Two wheels on each side of the rover share a short beam that rocks freely; you have its middle piece, two a year. From the pivot axis, a leg tube runs down at 23° to the front and another to the rear, each starting 35 mm out. The tubes are 50 × 40 mm with 2 mm walls. M5 screws enter them from both sides, 16 mm from the end, 17 mm either side of the middle.

The pivot is a fixed 20 mm sleeve between two cheeks 43.4 mm apart. Use our stock dry bushes: 20 mm bore, 23 mm seat, 11.5 mm long including a flange 30 mm across and 1.5 mm thick. Swing is 35° each way. Each wheel can push up with 310 N, 100 mm outboard of the piece's middle. Nobody will grease it, and it lives in dust.

The wheels' offset matters more than their weight: 620 N at 100 mm is 62 N m, trying to tip the pivot sideways. So the bushes go as far apart as the cheeks allow. A 40 mm wide body plus two 1.5 mm flanges leaves 0.2 mm of play at each side. The bush centres are then about 31 mm apart, and the harder loaded one takes some 2.3 kN, or 10 MPa, modest for a dry polymer bush.

I mill the piece from 6061 and ream one 23 mm bore straight through, so both bushes line up; its mouths are chamfered for pressing in. Two arms at 23° end in spigots 45.7 × 35.7 mm, 32 mm long, tapped M5 from both flanks and sized to leave 0.15 mm for epoxy. A 24 mm slot from 19 mm outward forks each spigot and lightens it.

The part in FreeCAD (millimetres):

```python
"""Bogie node."""

import math
import FreeCAD as App
import Part
from FreeCAD import Vector

LEAD_IN = 0.5
LEG_SLOPE = 23
TUBE_H, TUBE_W, TUBE_T = 50, 40, 2
NODE_NECK = 35
SPIGOT_L, SPIGOT_PLAY, SPIGOT_NOTCH, SPIGOT_SCREW_V = 32, 0.3, 24, 17  # epoxy fills the play
SPIGOT_H, SPIGOT_W = TUBE_H - 2 * TUBE_T - SPIGOT_PLAY, TUBE_W - 2 * TUBE_T - SPIGOT_PLAY
BOGIE_BUSH = (20, 23, 30, 11.5)
PITCH = {2: 0.4, 3: 0.5, 4: 0.7, 5: 0.8, 6: 1, 8: 1.25}
SIDES = (1, -1)


def pos(x, y, z):
    return App.Placement(Vector(x, y, z), App.Rotation())


def rot(axis, angle):
    return App.Placement(Vector(), App.Rotation(axis, angle))


FLIP = rot(Vector(1, 0, 0), 180)
BOGIE_ARMS = (rot(Vector(0, 0, 1), 180 + LEG_SLOPE), rot(Vector(0, 0, 1), -LEG_SLOPE))


def cut_at(shape, tool, places):
    for place in places:
        shape = shape.cut(tool.transformed(place.toMatrix()))
    return shape


def drilled(shape, places, d, depth):
    return cut_at(shape, Part.makeCylinder(d / 2, depth, Vector(0, 0, -depth)), places)


def tapped_both_ends(shape, places, d, width, depth=10):
    """A core hole through a piece that lies about z = 0, with a thread at each end."""
    top = pos(0, 0, width / 2)
    shape = drilled(shape, [p * top for p in places], d - PITCH[d], width)
    return drilled(shape, [p * turn * top for p in places for turn in (App.Placement(), FLIP)], d, depth)


def lead_ins(shape, d, *places):
    """Chamfers the mouths of a bore."""
    cone = Part.makeCone(d / 2 - LEAD_IN, d / 2 + LEAD_IN, 2 * LEAD_IN, Vector(0, 0, -2 * LEAD_IN))
    return cut_at(shape, cone, places)


def both_faces(width):
    return pos(0, 0, width / 2), FLIP * pos(0, 0, width / 2)


def arm_tip(neck):
    """The end of an arm along x that ends in a spigot, with a lead-in at its tip."""
    h, tip = SPIGOT_H / 2, neck + SPIGOT_L
    return [Vector(tip - 1, -h, 0), Vector(tip, 1 - h, 0), Vector(tip, h - 1, 0), Vector(tip - 1, h, 0)]


def spigot(shape, arm, neck, notch, width=TUBE_W):
    """Steps an arm down to the tube's inside, forks it from notch on, and taps it for the tube's screws."""
    r, z = SPIGOT_NOTCH / 2, -width / 2
    start, end = notch + r, notch + 100
    sides = Part.makePolygon([Vector(start, -r, z), Vector(end, -r, z), Vector(end, r, z), Vector(start, r, z)])
    root = Part.Arc(Vector(start, r, z), Vector(notch, 0, z), Vector(start, -r, z)).toShape()
    fork = Part.Face(Part.Wire(sides.Edges + [root])).extrude(Vector(0, 0, width))
    shape = cut_at(shape, fork, [arm])

    step = Part.makeBox(SPIGOT_L + 1, SPIGOT_H + 0.2, width, Vector(neck, -(SPIGOT_H + 0.2) / 2, SPIGOT_W / 2))
    shape = cut_at(shape, step, [arm, arm * FLIP])
    screws = [arm * pos(neck + SPIGOT_L / 2, s * SPIGOT_SCREW_V, 0) for s in SIDES]
    return tapped_both_ends(shape, screws, 5, SPIGOT_W)


def node_outline(arms):
    """Two arms around a round hub, with a fillet of 8 in the corner below it."""
    left, right = arms
    h, fillet = SPIGOT_H / 2, 8
    slope = math.radians(LEG_SLOPE)
    start = (h + fillet) * math.tan(slope)  # where the fillet meets an arm
    fillet_top = Vector(0, fillet - (h + fillet) / math.cos(slope), 0)

    tip = arm_tip(NODE_NECK)
    right_side = [right.multVec(p) for p in [Vector(start, -h, 0)] + tip + [Vector(0, h, 0)]]
    left_side = [left.multVec(p) for p in [Vector(0, -h, 0)] + tip + [Vector(start, h, 0)]]
    edges = Part.makePolygon(right_side).Edges
    edges.append(Part.Arc(right_side[-1], Vector(0, h, 0), left_side[0]).toShape())
    edges += Part.makePolygon(left_side).Edges
    edges.append(Part.Arc(left_side[-1], fillet_top, right_side[0]).toShape())
    return Part.Face(Part.Wire(edges))


def make_bogie_node():
    outline = node_outline(BOGIE_ARMS).translated(Vector(0, 0, -TUBE_W / 2))
    node = outline.extrude(Vector(0, 0, TUBE_W))
    for arm in BOGIE_ARMS:
        node = spigot(node, arm, NODE_NECK, 19)
    node = drilled(node, [pos(0, 0, TUBE_W / 2)], BOGIE_BUSH[1], TUBE_W)
    node = lead_ins(node, BOGIE_BUSH[1], *both_faces(TUBE_W))
    return node.removeSplitter()


result = make_bogie_node()
Part.show(result)
```
